A small robot's rear caster must follow the floor, and this arm carries it. The datum is the arm's 3 mm pivot pin, held between cheeks 14.6 mm apart that end 12 mm behind it. The caster's swivel is 45 mm behind the pin; its plate, 36 mm square and 1.5 mm thick with four M3 holes on a 28 mm square, has its underside 2.4 mm above the pin. Below the plate a 24 mm crown turns, down to 3.1 mm under the pin's level, and the roller's top is 4.6 mm under it. The fork, 18 mm wide over its roller pin, trails up to 25 mm behind the swivel and goes in from above. A 7 mm spring pushes down 17.5 mm behind the pin, on a seat 1.6 mm below it, with 3 to 8 N. The arm swings 3° down and 7° up; the upper stops, 24 and 59 mm behind the pin, take up to 150 N from the roller. Indoor use; 20 a year.

Crown and roller leave little height, so the arm is a flat plate 5 mm thick that surrounds the crown. A 26 mm hole lets the swivel turn, and a 19 mm gap to the rear lets the fork and roller drop in from above.

The plate is 36 mm wide at the caster and narrows to 14 mm between the cheeks, with 0.3 mm of play at each side. Four bosses stand 1 mm proud to meet the caster's plate, with M3 inserts in them. A cup 3 mm deep keeps the spring in place and leaves 2 mm under it.

The arm is printed in ABS on its flat underside, and filled solid, because the roller's 150 N bends it between the upper stops. A printed hole is too rough for a pivot, so it is drilled and reamed to 3.1 mm, in a round nose of 3.6 mm radius that turns freely in the bracket.

CAD program (build123d, mm):

```python
"""Caster arm. Origin: 14 mm ahead of the pivot pin's axis and 3.6 mm below it, on the arm's underside; Y runs to the rear. The caster's plate lies on its four bosses"""

from build123d import *

PLAY = 0.2  # a side, between printed pieces
LEAD = 0.4  # lead-in and edge break
SHIM = (3.2, 7, 0.5)
INSERT_BOSS_D = 8
BOTTOM_Z = 34
CASTER_Y, CASTER_HOLES, CASTER_PLATE, CASTER_PLATE_T = 59, 28, 36, 1.5
CASTER_H = BOTTOM_Z - SHIM[2]  # the front one is shimmed onto the floor; the rear one rides on a sprung arm, so that the tyres keep their load
FRONT_FIXINGS, REAR_FIXINGS = [[(x * CASTER_HOLES / 2, end * CASTER_Y + y * CASTER_HOLES / 2) for y in (-1, 1) for x in (-1, 1)] for end in (-1, 1)]
ARM_Z, ARM_T, ARM_NOSE_W, ARM_NOSE_R, ARM_HOLE_D, ARM_GAP = 26, 5, 14, 3.6, 26, 19  # the crown turns in the hole; the gap lets the fork and roller in
PIVOT_Y = 14
PIN_D = 3
PIN_PLAY = 0.1
BRACKET_REAR = 26
SPRING_Y = 31.5
SPRING_Z = ARM_Z + 2
SPRING_CUP_D = 7.8
BASE = (Align.CENTER, Align.CENTER, Align.MIN)
CUT = Mode.SUBTRACT

nose, half, front = ARM_NOSE_W / 2, CASTER_PLATE / 2, CASTER_Y - CASTER_PLATE / 2
pivot = Pos(0, PIVOT_Y, ARM_NOSE_R) * Rot(0, 90, 0)
with BuildPart() as arm:
    with BuildSketch():
        with Locations((0, CASTER_Y)):
            RectangleRounded(CASTER_PLATE, CASTER_PLATE, 4)
        edge = [(nose, PIVOT_Y), (nose, BRACKET_REAR + 1), (half, front + 2), (half, CASTER_Y)]
        Polygon(*edge, *[(-x, y) for x, y in reversed(edge)], align=None)
        with Locations((0, CASTER_Y)):
            Circle(ARM_HOLE_D / 2, mode=CUT)
            Rectangle(ARM_GAP, CASTER_PLATE, align=(Align.CENTER, Align.MIN), mode=CUT)
    extrude(amount=ARM_T)
    with Locations(pivot):
        Cylinder(ARM_NOSE_R, ARM_NOSE_W)
        Cylinder((PIN_D + PIN_PLAY) / 2, ARM_NOSE_W, mode=CUT)
    with Locations(*REAR_FIXINGS):
        Cylinder(INSERT_BOSS_D / 2 - PLAY, CASTER_H - CASTER_PLATE_T - ARM_Z, align=BASE)
        Hole(2)
    with Locations((0, SPRING_Y, ARM_T)):
        CounterSinkHole(SPRING_CUP_D / 2, SPRING_CUP_D / 2 + LEAD, ARM_Z + ARM_T - SPRING_Z, 90)

result = arm.part
```
